A robot vacuum cleaner has two plastic skids beside its suction mouth, 2.5 mm above the floor, which touch down when it tips over a sill or sinks into a rug. Each needs a soft sole, so that the plastic doesn't scratch a wooden floor. The flat of the narrower skid is 10 by 24 mm, and the sole must leave at least 1 mm to a hard floor in normal running. Dust and some damp pass by; 120,000 soles are needed a year, all alike.

Only something thin will do: of the 2.5 mm under the skid, 1 mm has to stay free. I take fabric 1 mm thick, which leaves 1.5 mm and meets the floor before the plastic does.

The pad is 9 by 13 mm. That keeps it 0.5 mm inside each long edge of the narrower skid, so one size serves both, and well short of the flat's full length, so that it needn't reach the ends, where a sill would catch it first. The corners have a radius of 1 mm, because sharp ones lift and peel.

It is a flat outline in sheet, so a steel-rule die cuts it, many at a stroke, and it is glued on.

The model, in CadQuery:

```python
"""Frame pad."""

import cadquery as cq

thickness = 1

result = cq.Workplane("XY").rect(9, 13).extrude(thickness).edges("|Z").fillet(1)
```
